Inside the robot's chest we need a bulkhead with electronics in front and a battery behind. Datum: its rear face is x = 0, y is sideways from the middle, z is height. The torso's side plates are at y = ±128, the deck at z = 178. Stay below z = 450.

In front: a computer with 75 × 75 mm threads centred at z = 382; a 200 × 84 mm power board at z = 234; two 50 mm fans at y = ±94, z = 408; and a battery socket at z = 300, whose 60 × 14 mm plug comes through and floats 1.2 mm.

Behind: the 4.6 kg battery lies flat against it and is drawn up by an M5 thumb screw at z = 242. It breathes through its front at y = ±13 to 73, z = 210 to 258, and y = ±49 to 73, z = 286 to 368.

Running shakes it at about 2.5 g. Thirty a year.

Everything mounts on one flat face or the other, so a laser-cut plate of 6061-T6 with drilled and tapped holes is enough. The battery's shake is only 4.6 × 2.5 × 9.81 = 113 N.

The edges set the thickness. Three M3 screws enter each side edge from the torso plates, and 6 mm leaves 1.5 mm of metal on either side of the thread. The plate is 256 mm wide and runs from z = 184 to 440.

Windows lie in front of the battery's air inlets, with 46 mm holes for the fans. The plug's opening is 63 × 17 mm, so the plug can float without touching.

The computer's screws come from behind and are countersunk, because the battery lies against that face. The thumb screw would wear an aluminium thread at every battery change, so its hole takes a steel insert with M8 outside and M5 inside.

CAD program (build123d, mm):

```python
"""Tray. The bulkhead: electronics in front, battery behind."""

import math
from dataclasses import dataclass, replace
from build123d import *

PITCH = {2: 0.4, 2.5: 0.45, 3: 0.5, 4: 0.7, 5: 0.8, 6: 1, 8: 1.25, 10: 1.5, 12: 1.75}
CLEARANCE = {2: 2.4, 2.5: 2.9, 3: 3.4, 4: 4.5, 5: 5.5, 6: 6.6, 8: 9}
FRONT = (-1, 0, 0)
BACK = (1, 0, 0)
IN = (0, 1, 0)
UP = (0, 0, 1)
DOWN = (0, 0, -1)


def facing(at, way, x=None):
    """A place whose z points the given way."""
    return Plane(at, x_dir=x, z_dir=way).location


@dataclass
class Bolts:
    """Screws at places on a joint face, z toward their heads; grip is what lies under a head."""
    d: float
    length: float
    grip: float
    places: list
    kind: str = "ISO4762"

    def at(self, place):
        return replace(self, places=[place * p for p in self.places])


DECK = (170, 178)
SIDE_Y = (128, 136)
TRAY, TRAY_TOP = (-6, 0), 440
TRAY_BOLTS = [Bolts(3, 16, 8, [facing((sum(TRAY) / 2, s * SIDE_Y[0], z), (0, s, 0)) for z in (200, 312, 430)]) for s in (-1, 1)]
PLUG = (60, 14)
PLUG_Z = 300
PLUG_FLOAT = 1.2
CLAMP_Z = 242
CLAMP_INSERT = 8
POWER_Z = 234
POWER_HOLES = [(x, y) for x in (-95, 0, 95) for y in (-37, 37)]
COMPUTER_Z = 382
COMPUTER_BOLTS = Bolts(4, 12, 6, [facing((TRAY[0], y, COMPUTER_Z + z), BACK) for y in (-37.5, 37.5) for z in (-37.5, 37.5)], "ISO10642")  # VESA 75
SOCKET_BOLTS = Bolts(3, 10, 5, [facing((TRAY[0], y, PLUG_Z), FRONT) for y in (-39, 39)])
FAN, FAN_AT = (50, 15), (94, 408)
FAN_BOLTS = Bolts(3, 20, FAN[1], [Pos(s * 20, s * 20, 0) for s in (-1, 1)])
FAN_PLACES = [facing((TRAY[0], s * FAN_AT[0], FAN_AT[1]), FRONT, DOWN) for s in (-1, 1)]


def contour(runs):
    """A face bounded by arcs (start, middle, end) or sharp corners, joined by straight lines."""
    with BuildSketch() as sketch:
        with BuildLine():
            for (a, m, b), (c, _, _) in zip(runs, runs[1:] + runs[:1]):
                if (b - a).length > 1e-4:
                    ThreePointArc(a, m, b)
                if (c - b).length > 1e-4:
                    Line(b, c)
        make_face()
    return sketch.sketch


def outline(points):
    """A polygon of (u, v, corner radius)."""
    runs = []
    for before, (u, v, r), after in zip(points[-1:] + points[:-1], points, points[1:] + points[:1]):
        p = Vector(u, v)
        a, b = (Vector(*before[:2]) - p).normalized(), (Vector(*after[:2]) - p).normalized()
        half = math.acos(max(-1, a.dot(b))) / 2
        runs.append((p + a * (r / math.tan(half)), p + (a + b).normalized() * (r / math.sin(half) - r), p + b * (r / math.tan(half))) if r else (p, p, p))
    return contour(runs)


def window(u0, u1, v0, v1, r=0):
    return outline([(u0, v0, r), (u1, v0, r), (u1, v1, r), (u0, v1, r)])


def discs(across, *centres):
    with BuildSketch() as sketch:
        with Locations(*(centres or [(0, 0)])):
            Circle(across / 2)
    return sketch.sketch


def pad(sketch, axis, start, end, mode=Mode.ADD):
    """Extrudes a sketch along X (drawn in y, z), Y (in x, z) or Z (in x, y) from start to end."""
    plane, way = {"X": (Plane.YZ, Vector(BACK)), "Y": (Plane.XZ, Vector(IN)), "Z": (Plane.XY, Vector(UP))}[axis]
    extrude(Pos(way * min(start, end)) * (plane * sketch), abs(end - start), dir=way, mode=mode)


def pocket(sketch, axis, start=-1000, end=1000):
    pad(sketch, axis, start, end, Mode.SUBTRACT)


def rounds(places, across, start, end, mode=Mode.SUBTRACT):
    """A hole or a boss from start to end along the z of each place."""
    with Locations(*[p * Pos(0, 0, (start + end) / 2) for p in places]):
        Cylinder(across / 2, abs(end - start), mode=mode)


def tap(bolts, through=None):
    """Tapped holes: through a wall, or blind with room past the screw's tip and under the tap."""
    pitch = PITCH[bolts.d]
    deep = through or math.ceil(2 * (bolts.length - bolts.grip + 1.6 * pitch)) / 2
    rounds(bolts.places, bolts.d, 0, -deep)
    if not through:
        rounds(bolts.places, bolts.d - pitch, -deep, -deep - 2 * pitch)


def plug_outline(more=0):
    return window(-PLUG[0] / 2 - more, PLUG[0] / 2 + more, PLUG_Z - PLUG[1] / 2 - more, PLUG_Z + PLUG[1] / 2 + more, 2)


with BuildPart() as part:
    pad(window(-SIDE_Y[0], SIDE_Y[0], DECK[1] + 6, TRAY_TOP, 3), "X", *TRAY)
    for s in (-1, 1):
        pocket(window(s * 8, s * 112, 206, 262, 8), "X")
        pocket(window(s * 48, s * 112, 282, 372, 8), "X")
        pocket(discs(FAN[0] - 4, (s * FAN_AT[0], FAN_AT[1])), "X")
    pocket(window(-28, 28, 322, 428, 8), "X")
    pocket(plug_outline(PLUG_FLOAT + 0.3), "X")
    for bolts in (SOCKET_BOLTS, *[FAN_BOLTS.at(p) for p in FAN_PLACES]):
        tap(bolts, 6)
    pocket(discs(3, *[(y, POWER_Z + z) for y, z in POWER_HOLES]), "X")
    pocket(discs(CLAMP_INSERT, (0, CLAMP_Z)), "X")
    for bolts in TRAY_BOLTS:
        tap(bolts)
    with Locations(*[p * Pos(0, 0, COMPUTER_BOLTS.grip) for p in COMPUTER_BOLTS.places]):
        CounterSinkHole(CLEARANCE[4] / 2, 4.5, counter_sink_angle=90)

result = part.part
```
